An installer presses this button with a fingertip to test a sensor. It passes the push to a small switch on a circuit board and must not fall out when the device is turned over.

Heights are from the board's top, on the switch's axis, in mm. The switch's plunger is 3.5 across, its top at 9.5; it moves 0.25 at 3.5 N and returns by itself. The switch's body ends at 3.5. The cover has a hole of 5 across, its lower edge at 11.1 and its outer face at 13.3. Leave 0.5 of end play under it for tolerances. Other controls leave a radius of 4.5 free below the cover.

A careless push may reach 30 N. Indoors, 10,000 a year.

A fingertip has to find the button, and 0.25 mm of travel must not sink it into the cover. So its 4.6 mm head stands 1.7 mm proud, with a 1.4 mm rounded edge, and clears the hole by 0.2 mm all round.

- A flange, 6.8 mm across and 1.1 thick, sits from 9.5 to 10.6 mm, 0.5 mm under the hole's edge. It is wider than the hole, so the button stays in.
- A skirt reaches 2.5 mm down round the plunger with 0.1 to 0.15 mm play. Its 2.5 mm is more than the end play, so the button can't come off the plunger. It ends 3.5 mm above the switch's body.
- A blind hole, 2.2 mm across, cores the thick head against sink marks. The plunger then bears on a ring of 5.8 mm², which sees 5 MPa at 30 N.

It is moulded in PC-ABS V0 and parted under the flange, where the gate is out of sight.

The model, in build123d:

```python
"""Test button. z = 0 is the module's underside, 16.3 mm below the board's top."""

from build123d import *

MODULE_H = 29.6
BUTTON_D = 4.6
BOARD_T = 1.6
BOARD_Z = 14.7
BOARD_TOP = BOARD_Z + BOARD_T
TACT_H = 9.5
PLUNGER_D = 3.5
FLANGE_T = 1.1
SKIRT_H = 2.5
ON = (Align.CENTER, Align.CENTER, Align.MIN)

foot_z = BOARD_TOP + TACT_H
with BuildPart() as button:
    with Locations((0, 0, foot_z)):
        Cone(BUTTON_D / 2, BUTTON_D / 2 - 0.06, MODULE_H + 1.7 - foot_z, align=ON)
        fillet(button.edges().sort_by(Axis.Z)[-1], 1.4)
        Cylinder(BUTTON_D / 2 + 1.1, FLANGE_T, align=ON)  # flange
        Cone(1.1, 1, 3.6, align=ON, mode=Mode.SUBTRACT)
    with Locations((0, 0, foot_z - SKIRT_H)):  # skirt round the switch's plunger
        Cone(2.9, 2.95, SKIRT_H, align=ON)
        Cone(PLUNGER_D / 2 + 0.15, PLUNGER_D / 2 + 0.1, SKIRT_H, align=ON, mode=Mode.SUBTRACT)

result = button.part
```
